The stator of this motor has a star of twelve teeth with finished coils already on them. Your sheet closes the magnetic circuit round the star and is stacked 56 mm high. It must slide on along the axis.

From the motor's axis: teeth every 30°, 6.6 wide. Each ends in a dovetail with a 5.8 neck at 39.5, widening to 6.6 at 40.8. The coils' insulation reaches out to 39.45, flat and square to each tooth.

Outside is an aluminium housing bored 90, limits -0.013 and +0.022. A 3 mm pin centred at radius 45, behind one tooth, keys the stack to it.

The stack carries 11.55 N m at peak and may reach 145 °C, when the housing grows away from it. It also passes the winding's heat to the housing, so contact matters. At 112 sheets a motor we need 1,344,000 a year.

More than a million sheets a year call for a progressive die, which punches key notch, bore and blank from 0.5 mm M400-50A. This electrical steel carries the flux with low loss.

The inside is a twelve-sided bore with flats at 39.5, one behind each coil, so the coils' flat backs leave no wasted corner. Dovetail notches are 0.02 larger than the teeth all round. That lets the ring slide on, yet keeps the magnetic joint tight.

Behind a notch 4.2 mm of iron remains. The rotor's eight poles set neighbouring teeth 120° apart in phase, so between them the ring carries up to 0.58 of a tooth's flux, which needs 3.8 at the same density. At the key notch only 2.7 is left, behind one tooth of the twelve.

The rim is ground to 90.06 js6. It then sits 0.027 to 0.084 tight in the cold bore, which gives good heat contact. With both at 145 °C the housing outgrows it by about 0.11, so even the tightest fit would open. The stack is therefore shrunk in with retaining compound for 180 °C, which bonds rim to bore and keeps the heat's path whole. The pin in its notch still stops the stack from turning.

The model, in FreeCAD:

```python
"""Yoke lamination."""

import math
import FreeCAD as App
import Part
from FreeCAD import Vector

SLOTS = 12
SHEET = 0.5
STATOR_D = 90
SHRINK = 0.06
TOOTH_W = 6.6
YOKE_X = 39.5
SLOT_R = 0.4
DOVETAIL_NECK, DOVETAIL_L, DOVETAIL_PLAY = 5.8, 1.3, 0.02
PIN_D = 3


def tan(degrees):
    return math.tan(math.radians(degrees))


def turned(corner, degrees):
    """A corner (x, y) or (x, y, radius), turned about the origin."""
    v = App.Rotation(Vector(0, 0, 1), degrees).multVec(Vector(*corner[:2]))
    return (v.x, v.y, *corner[2:])


def both_sides(corners):
    """An outline from its half above the X axis."""
    return [*corners, *((x, -y, *r) for x, y, *r in reversed(corners) if y)]


def outline(corners):
    """The face inside the corners (x, y) or (x, y, radius)."""
    spots, bends = [Vector(*c[:2]) for c in corners], []
    for k, p in enumerate(spots):
        radius = corners[k][2] if len(corners[k]) > 2 else 0
        a = (spots[k - 1] - p).normalize()
        b = (spots[(k + 1) % len(spots)] - p).normalize()
        half = a.getAngle(b) / 2
        reach, inset = radius / math.tan(half), radius / math.sin(half) - radius
        bends.append((p + a * reach, p + (a + b).normalize() * inset, p + b * reach) if radius else (p,))
    edges = []
    for bend, following in zip(bends, bends[1:] + bends[:1]):
        if len(bend) == 3:
            edges.append(Part.Arc(*bend).toShape())
        edges.append(Part.LineSegment(bend[-1], following[0]).toShape())
    return Part.Face(Part.Wire(edges))


HALF_PITCH = 180 / SLOTS


def slot_edge(x, gap):
    """Half the width, at x along a tooth, that leaves this gap to the next tooth."""
    return x * tan(HALF_PITCH) - gap / 2 / math.cos(math.radians(HALF_PITCH))


def dovetail(play):
    """One side of a tooth's end, from the yoke's inner face outward, so much larger all round."""
    return [(YOKE_X, DOVETAIL_NECK / 2 + play, 0.25), (YOKE_X + DOVETAIL_L + play, TOOTH_W / 2 + play, 0.25)]


def yoke_bore():
    """A flat behind each coil, with the notch for its tooth."""
    notch = both_sides(dovetail(DOVETAIL_PLAY))[::-1]
    return [turned(c, k * 360 / SLOTS) for k in range(SLOTS) for c in (*notch, (YOKE_X, slot_edge(YOKE_X, 0), SLOT_R))]


def pin_notch():
    """The key's seat in the rim, behind the tooth on X."""
    half = PIN_D / 2 + 0.02
    return both_sides([(STATOR_D / 2 + 0.6, half), (STATOR_D / 2 - half, half, half - 0.3)])


sheet = Part.makeCylinder((STATOR_D + SHRINK) / 2, SHEET)
for corners in (yoke_bore(), pin_notch()):
    sheet = sheet.cut(outline(corners).extrude(Vector(0, 0, SHEET)))

result = sheet
Part.show(result)
```
